Two of these arms carry the lower half of a scissor jack, one to each side of the foot. Take the foot pin as datum.

- Foot pin: 10 mm, between foot walls 40.2 mm apart.
- Elbow pin: 25 mm, 160 mm away.
- The upper arm, 33 mm wide, folds down inside this arm at the elbow.
- The arm swings from 9 to 59 degrees above horizontal. The screw stays horizontal through the elbow pin, and a 28 mm round bearing sits on it from 9 mm outside the pin's axis.
- The opposite arm's pin is 30 mm away. Both arms must always turn by equal angles, and one part number should serve both sides.
- Loads: 12.4 kN compression, and about 4.7 kN between the two arms, at 15 mm from the pin, when the raised jack is pushed.
- Outdoor use, damp storage.
- 400,000 a year.

Equal turning decides this part. Toothed sectors cut in the walls, with a 30 mm pitch circle, mesh with the opposite arm and need no extra pieces. Each wall has two teeth, and the two walls are half a pitch apart, so the same arm turned end for end meshes with itself.

The arm is a channel of 3 mm S355, in the cold-forming grade for its 3 mm inside bends, made in a progressive die and painted. The thickness is for the teeth: one on each wall shares the 4.7 kN, and I estimate yielding at 5 to 6 kN, to be tested. The pin holes see only 6.2 kN / (10 x 3 mm) = 207 MPa.

At 39.6 mm wide, the channel leaves 0.3 mm to the foot's walls and to the upper arm. Its web ends about 25 mm short of the elbow, which clears the bearing as it swings past the web's level. A 35 mm round eye surrounds the elbow hole. Five 15 mm holes lighten and drain the web.

The part in FreeCAD (millimetres):

```python
"""Lower arm."""

import FreeCAD as App
import Part
from FreeCAD import Vector
from math import acos, atan2, cos, hypot, pi, radians, sin, sqrt, tan

ARM = 160  # lower arm, rivet to trunnion
LOWER_ANGLE = 10
PIVOT_X = 15
REACH = ARM * cos(radians(LOWER_ANGLE))
PLAY = 0.2
GAP = 0.3
LOWER_T = 3
ARM_BEND, RELIEF = 3, 1
UPPER_W = 33  # the thrust bearing lies between its walls
LOWER_W = UPPER_W + 2 * (GAP + LOWER_T)
LOWER = dict(t=LOWER_T, width=LOWER_W, angle=LOWER_ANGLE, pivot=15.5, elbow=23.5, wall=31, web=(8, 135))
RAMP, EYE_BLEND = 13, 35
WEB_HOLE, WEB_HOLES = 15, range(24, 121, 24)  # lighten and drain the lower arm
TAPER, TAPER_SHORT = 35, 1  # so many degrees of each bend run on past the web, and taper out just short of the eye
TEETH, SECTOR, FIRST_TOOTH, HUB_ANGLES = 6, 2, 96, (60, 230)
PRESSURE_ANGLE, BACKLASH = 30, 0.4  # of a mesh; each tooth gives half
TIP_R, ROOT_R, TIP_FILLET, ROOT_FILLET = 19, 10.5, 1, 2
RIVET_D = 10
TRUNNION_D = 25


def polar(r, angle):
    """The point at this radius and angle in radians."""
    return Vector(r * cos(angle), r * sin(angle), 0)


def upright_edges(plate):
    """The edges across a plate that lies centred on the XY plane."""
    return [edge for edge in plate.Edges if abs(edge.CenterOfMass.z) < 0.01]


def corner(plate, place):
    """The plate's upright edge nearest to this place."""
    return min(upright_edges(plate), key=lambda edge: edge.CenterOfMass.distanceToPoint(place))


def eye_centre(arm):
    """The trunnion's hole from the rivet's, along the web and up from it."""
    rise = arm["elbow"] - arm["pivot"]
    return Vector(sqrt((REACH / cos(radians(arm["angle"]))) ** 2 - rise**2), rise, 0)


def tooth():
    """Outline of one tooth along +x, with involute flanks."""
    base_r = PIVOT_X * cos(radians(PRESSURE_ANGLE))

    def flank(r):
        involute = [tan(a) - a for a in (radians(PRESSURE_ANGLE), acos(base_r / r))]
        half = pi / TEETH / 2 - BACKLASH / PIVOT_X / 4 + involute[0] - involute[1]
        return polar(r, half)

    def round_centre(r):
        """Centre of the tip's rounding, if it touches the flank at this radius."""
        point = flank(r)
        slope = atan2(point.y, point.x) - acos(base_r / r)
        return point + Vector(TIP_FILLET * sin(slope), -TIP_FILLET * cos(slope), 0)

    # halve the range until the rounding touches both the flank and the flat tip
    tip_x = flank(TIP_R).x
    low, high = base_r, TIP_R
    for _ in range(50):
        touch_r = (low + high) / 2
        if round_centre(touch_r).x + TIP_FILLET < tip_x:
            low = touch_r
        else:
            high = touch_r

    upper = [flank(base_r + (touch_r - base_r) * (k / 5) ** 2) for k in range(6)]
    lower = [Vector(p.x, -p.y, 0) for p in upper]
    centre = round_centre(touch_r)
    middle = centre + polar(TIP_FILLET, atan2(upper[-1].y - centre.y, upper[-1].x - centre.x) / 2)
    upper_tip, lower_tip = Vector(tip_x, centre.y, 0), Vector(tip_x, -centre.y, 0)
    upper_foot, lower_foot = Vector(0, upper[0].y, 0), Vector(0, lower[0].y, 0)

    lower_flank, upper_flank = Part.BSplineCurve(), Part.BSplineCurve()
    lower_flank.interpolate(lower)
    upper_flank.interpolate(upper[::-1])
    outline = [
        Part.LineSegment(lower_foot, lower[0]),
        lower_flank,
        Part.Arc(lower[-1], Vector(middle.x, -middle.y, 0), lower_tip),
        Part.LineSegment(lower_tip, upper_tip),
        Part.Arc(upper_tip, middle, upper[-1]),
        upper_flank,
        Part.LineSegment(upper[0], upper_foot),
        Part.LineSegment(upper_foot, lower_foot),
    ]
    return Part.Wire([curve.toShape() for curve in outline])


def arm_wall(arm, side):
    """The wall on that side, lying flat about the rivet hole, down to the start of the bend."""
    t, eye, start = arm["t"], eye_centre(arm), arm["web"][0]
    bend, top = t + ARM_BEND - arm["pivot"], arm["wall"] - arm["pivot"]
    eye_r = eye.y - bend
    back = Vector(eye.x - sqrt(eye_r**2 - (top - eye.y) ** 2), top, 0)
    neck, heel = (polar(ROOT_R, radians(angle)) for angle in HUB_ANGLES)
    pitch = 360 / TEETH

    def plate(outline):
        return Part.Face(outline).translated(Vector(0, 0, -t / 2)).extrude(Vector(0, 0, t))

    relief = Vector(start, bend + RELIEF, 0)
    ramp_top = Vector(RAMP, top, 0)
    eye_bottom = Vector(eye.x, bend, 0)
    lower_edge = Part.makePolygon(
        [heel, Vector(heel.x / 2, bend + RELIEF, 0), relief, Vector(start, bend, 0), eye_bottom]
    )
    eye_arc = Part.Arc(eye_bottom, Vector(eye.x + eye_r, eye.y, 0), back)
    upper_edge = Part.makePolygon([back, ramp_top, neck])
    hub_arc = Part.Arc(neck, polar(ROOT_R, radians(sum(HUB_ANGLES) / 2)), heel)
    wall = plate(Part.Wire([lower_edge, eye_arc.toShape(), upper_edge, hub_arc.toShape()]))
    wall = wall.makeFillet(0.9 * RELIEF, [corner(wall, relief)])
    wall = wall.makeFillet(RAMP, [corner(wall, ramp_top)])
    wall = wall.makeFillet(EYE_BLEND, [corner(wall, back)])

    one_tooth = plate(tooth())
    teeth = []
    for k in range(SECTOR):
        angle = FIRST_TOOTH + (side > 0) * pitch / 2 + k * pitch
        teeth.append(one_tooth.rotated(Vector(0, 0, 0), Vector(0, 0, 1), angle))
    wall = wall.multiFuse(teeth).removeSplitter()

    def at_root(edge):
        centre = edge.CenterOfMass
        return abs(hypot(centre.x, centre.y) - ROOT_R) < 0.01 and centre.y > heel.y + 0.1

    return wall.makeFillet(ROOT_FILLET, [edge for edge in upright_edges(wall) if at_root(edge)])


def make_arm(arm):
    """A channel about its rivet hole: the web lies along +x, under the holes."""
    half, (start, end), eye = arm["width"] / 2, arm["web"], eye_centre(arm)
    t = arm["t"]
    outer = ARM_BEND + t
    bend = outer - arm["pivot"]

    def trough(r):
        """Half a trough, from the middle of the web to the top of a bend of this radius."""
        y, mid = half - outer, r * sqrt(0.5)
        arc = Part.Arc(
            Vector(start, y, bend - r), Vector(start, y + mid, bend - mid), Vector(start, y + r, bend)
        )
        sides = Part.makePolygon(
            [arc.EndPoint, Vector(start, 0, bend), Vector(start, 0, bend - r), arc.StartPoint]
        )
        return Part.Face(Part.Wire([arc.toShape(), sides])).extrude(Vector(eye.x - start, 0, 0))

    past_w = 2 * (half - outer) + 1
    past_web = Part.makeBox(ARM, past_w, 4 * outer, Vector(end, -past_w / 2, bend - 2 * outer))
    half_web = trough(outer).cut(trough(ARM_BEND)).cut(past_web)

    # a rectangle that twists about the axis of the bend, swept along z and then laid along x
    length = 2 * (eye.x - TAPER_SHORT - end)
    slope = Part.makePolygon(
        [
            Vector(-2 * outer, -2 * outer, 0),
            Vector(2 * outer, -2 * outer, 0),
            Vector(2 * outer, 0, 0),
            Vector(-2 * outer, 0, 0),
            Vector(-2 * outer, -2 * outer, 0),
        ]
    ).rotated(Vector(0, 0, 0), Vector(0, 0, 1), -TAPER)
    sweep = Part.BRepOffsetAPI.MakePipeShell(Part.makePolygon([Vector(0, 0, 0), Vector(0, 0, length)]))
    sweep.setAuxiliarySpine(Part.makeHelix(360 / (2 * TAPER) * length, length, 1), True, 0)
    sweep.add(slope)
    sweep.build()
    sweep.makeSolid()
    notch = sweep.shape()
    notch.Placement = App.Placement(Vector(end, half - outer, bend), App.Rotation(Vector(1, 1, 1), 120))
    half_web = half_web.cut(notch)

    # each half is built on the +y side, with its own wall
    halves = []
    for side in (-1, 1):
        wall = arm_wall(arm, side).rotated(Vector(0, 0, 0), Vector(1, 0, 0), 90)
        half_arm = half_web.fuse(wall.translated(Vector(0, half - t / 2, 0)))
        if side < 0:
            half_arm = half_arm.mirror(Vector(0, 0, 0), Vector(0, 1, 0))
        halves.append(half_arm)
    part = halves[0].fuse(halves[1]).removeSplitter()

    for d, x, z in ((RIVET_D, 0, 0), (TRUNNION_D, eye.x, eye.y)):
        hole = Part.makeCylinder(
            (d + PLAY) / 2, 2 * arm["width"], Vector(x, -arm["width"], z), Vector(0, 1, 0)
        )
        part = part.cut(hole)
    return part


channel = make_arm(LOWER)
web_holes = [Part.makeCylinder(WEB_HOLE / 2, LOWER_T, Vector(x, 0, -LOWER["pivot"])) for x in WEB_HOLES]

result = channel.cut(Part.makeCompound(web_holes))
Part.show(result)
```
